Twelve magnets are glued round a servo rotor. We want a sleeve over them that holds them if the glue lets go.

- Magnets: 3.5 g each, outside diameter 20.6, 58 long in all. At each end is a brass ring of the same diameter, 3 long, which should be tied in as well.
- Stator bore round it: 22. Keep at least 0.4 mm of running gap.
- Speed 3,000 rpm; the winding next to it may reach 130 °C.
- The sleeve lies in the motor's changing field and must not heat up in it.

The rotor is balanced after the sleeve is on. 1,500 a year.

A metal sleeve would carry eddy currents and heat up, so this one is glass tape in epoxy, wound under tension straight onto the rotor and cured. Winding also takes up small steps between magnets, which a finished tube could not.

The load is small. At 314 rad/s a magnet at 9.2 mm radius pulls 0.0035 × 0.0092 × 314² = 3.2 N. Twelve of them put 38 / 2π = 6 N of hoop tension into the band.

So the air gap decides the thickness. Of the 0.7 mm between magnets and stator, 0.25 goes to the band. Its outside is then 21.1 and 0.45 is left to run in. The 6 N spread over 0.25 × 64 = 16 mm² is 0.4 MPa.

It is 64 long, so that it covers the magnets and both end rings.

CAD program (build123d, mm):

```python
"""Rotor band."""

from build123d import *

STATOR_L = 58
ROTOR_D = 16
MAGNET_T = 2.25
GLUE_LINE = 0.05
MAGNET_OUT = ROTOR_D / 2 + GLUE_LINE + MAGNET_T
BAND_T = 0.25
BALANCE_T = 3


def boss(d, start, end, mode=Mode.ADD):
    with Locations((0, 0, (start + end) / 2)):
        Cylinder(d / 2, abs(end - start), mode=mode)


def bore(d, start, end):
    boss(d, start, end, Mode.SUBTRACT)


inside = 2 * MAGNET_OUT
outside = 2 * (MAGNET_OUT + BAND_T)
length = STATOR_L + 2 * BALANCE_T

with BuildPart() as part:
    boss(outside, 0, length)
    bore(inside, 0, length)

result = part.part
```
